Please design the arm that carries a rear motor on our small quadcopter. We need 1,200 a year, one left and one right per craft.

Datum is the craft's centreline, midway between the rotor rows; x is outward, y aft. The motor shaft stands at (91.5, 68.5). Its foot takes four M3 screws on a 16 mm circle, driven from below, and the small screw at its centre must be reachable through 8 mm. The root is clamped between two flat plates, the lower of which ends at x = 22.5 and y = 5. They bring 2.5 mm dowels at (4, 1.5) and (19, -17), and M3 screws at (16, 0) and (15.25, -10.25). Neighbouring arms begin at x = 0 and y = -25.5.

The motor lifts 14 N. In a crash its nut may take 220 N sideways, about 30 mm above the arm. Three 1.8 mm leads run along the top. Keep it light.

The motor hangs about 100 mm outside the plates, so the arm is a cantilever that must be stiff and light. I mill it from 5 mm 7075-T6 sheet. Every feature goes straight through, so one piece turned over serves both sides.

The beam is 10.8 mm wide. Three slots, 4.5 mm wide, run down its middle under the leads and save about 3.4 g. Beside them, 14 N x 69 mm / 26 mm³ gives 37 MPa, against a yield near 500. A crash blow along the arm gives about 220 x 32 / 26 = 270 MPa. One across it also twists the slotted length, and that needs a test.

The dowel holes are 2.53 mm, so the dowels set the rotor's place and the 3.2 mm screw holes only clamp. The pad widens round the motor screws, with an 8 mm hole under the shaft. The root spreads to meet its neighbours with 0.1 mm left on its side of each joint.

The part in OpenSCAD (millimetres):

```openscad
// Rear arm.

$fn = 96;

REAR_X = 91.5;
ROW_Y = 68.5;
REAR_SWEEP = 46.5;  // the arm's direction, from +x
ARM_T = 5;
M3_CLEAR = 3.2;
ARM_HALF = 5.4;
WAIST_X = 27.5;
ARM_REAR_Y = 5;
BUTT_GAP = 0.1;
PAD = [[-21, ARM_HALF, 12], [-8.5, 14.6, 7], [0, 11.9, 4], [5.5, 14.6, 4], [10.5, 11.6, 6], [16.5, 9.2, 12], [23, 3.2, 3]];
MOTOR_CIRCLE = 16;  // standard 16 x 16 motor foot: four M3, opposite ones 16 apart
SHAFT_RELIEF = 8;
PAD_WINDOW = [[8, 0, 2], [12, -7, 2], [21.5, 0, 2], [12, 7, 2]];  // mostly under the bell
PAD_HOLE_AT = 8.2;
PAD_HOLE_D = 4;
SLOT_W = 4.5;
REAR_SLOTS = [[8, 29], [32, 50], [53, 71]];  // under the motor and its leads, from the shaft inward
REAR_ARM_SCREW = [16, 0];
REAR_DOWELS = [[4, 1.5], [19, -17]];
DOWEL_D = 2.5;
DOWEL_PLAY = 0.03;
STACK_Y = -25.5;
STACK_PITCH = 30.5;  // standard 30.5 mm stack
STACK_HOLE = [STACK_PITCH / 2, STACK_Y + STACK_PITCH / 2];

eps = 0.01;

function unit(v) = v / norm(v);
function spot(corner) = [corner[0], corner[1]];

// The arc that rounds corner b = [x, y, radius] between its neighbours a and c.
function corner_arc(a, b, c) =
    let (
        at = spot(b),
        back = unit(spot(a) - at),
        on = unit(spot(c) - at),
        half = acos(back * on) / 2,
        inward = unit(back + on),
        centre = at + inward * b[2] / sin(half),
        middle = atan2(-inward[1], -inward[0]),
        reach = (90 - half) * sign(cross(on, back)),
        steps = ceil(abs(reach) * $fn / 180)
    )
    [for (i = [0 : steps])
        let (angle = middle + reach * (2 * i / steps - 1))
        centre + b[2] * [cos(angle), sin(angle)]];

// A face from corners [x, y, radius].
module outline(corners) {
    n = len(corners);
    polygon([for (k = [0 : n - 1])
        each corner_arc(corners[(k + n - 1) % n], corners[k], corners[(k + 1) % n])]);
}

// From the shaft, with x outward along the arm.
module arm_frame() {
    translate([REAR_X, ROW_Y]) rotate(REAR_SWEEP) children();
}

function on_arm(along, across) = [
    REAR_X + along * cos(REAR_SWEEP) - across * sin(REAR_SWEEP),
    ROW_Y + along * sin(REAR_SWEEP) + across * cos(REAR_SWEEP)
];

// Where an arm's edge reaches x or y.
function arm_edge(across, x = undef, y = undef) =
    let (
        start = on_arm(0, across),
        along = is_undef(y) ? (x - start[0]) / cos(REAR_SWEEP) : (y - start[1]) / sin(REAR_SWEEP)
    )
    on_arm(along, across);

PAD_CORNERS = concat(
    [for (p = PAD) [p[0], -p[1], p[2]]],
    [for (k = [len(PAD) - 1 : -1 : 0]) PAD[k]]
);

module slot(start, end) {
    hull()
        for (x = [start + SLOT_W / 2, end - SLOT_W / 2])
            translate([-x, 0]) circle(d = SLOT_W);
}

module pad_holes() {
    for (angle = [45 : 90 : 315])
        rotate(angle) translate([MOTOR_CIRCLE / 2, 0]) circle(d = M3_CLEAR);
    circle(d = SHAFT_RELIEF);
    for (side = [1, -1])
        translate([0, side * PAD_HOLE_AT]) circle(d = PAD_HOLE_D);
    outline(PAD_WINDOW);
}

// The left arm about its middle plane; turned over, it is the right one.
module arm(root) {
    linear_extrude(height = ARM_T, center = true)
        difference() {
            outline(concat([for (p = PAD_CORNERS) concat(on_arm(p[0], p[1]), p[2])], root));
            for (at = [REAR_ARM_SCREW, STACK_HOLE])
                translate(at) circle(d = M3_CLEAR);
            for (at = REAR_DOWELS)
                translate(at) circle(d = DOWEL_D + DOWEL_PLAY);
            arm_frame() {
                pad_holes();
                for (s = REAR_SLOTS) slot(s[0], s[1]);
            }
        }
}

butt = STACK_Y + BUTT_GAP;

arm([
    concat(arm_edge(ARM_HALF, y = ARM_REAR_Y), 8),
    [BUTT_GAP, ARM_REAR_Y, 0.5],
    [BUTT_GAP, -1.5, 1],
    [10, -2.5, 4],
    [11, -12.5, 3],
    [21, butt, 1],
    [WAIST_X, butt, 0.5],
    concat(arm_edge(-ARM_HALF, x = WAIST_X), 35)
]);
```
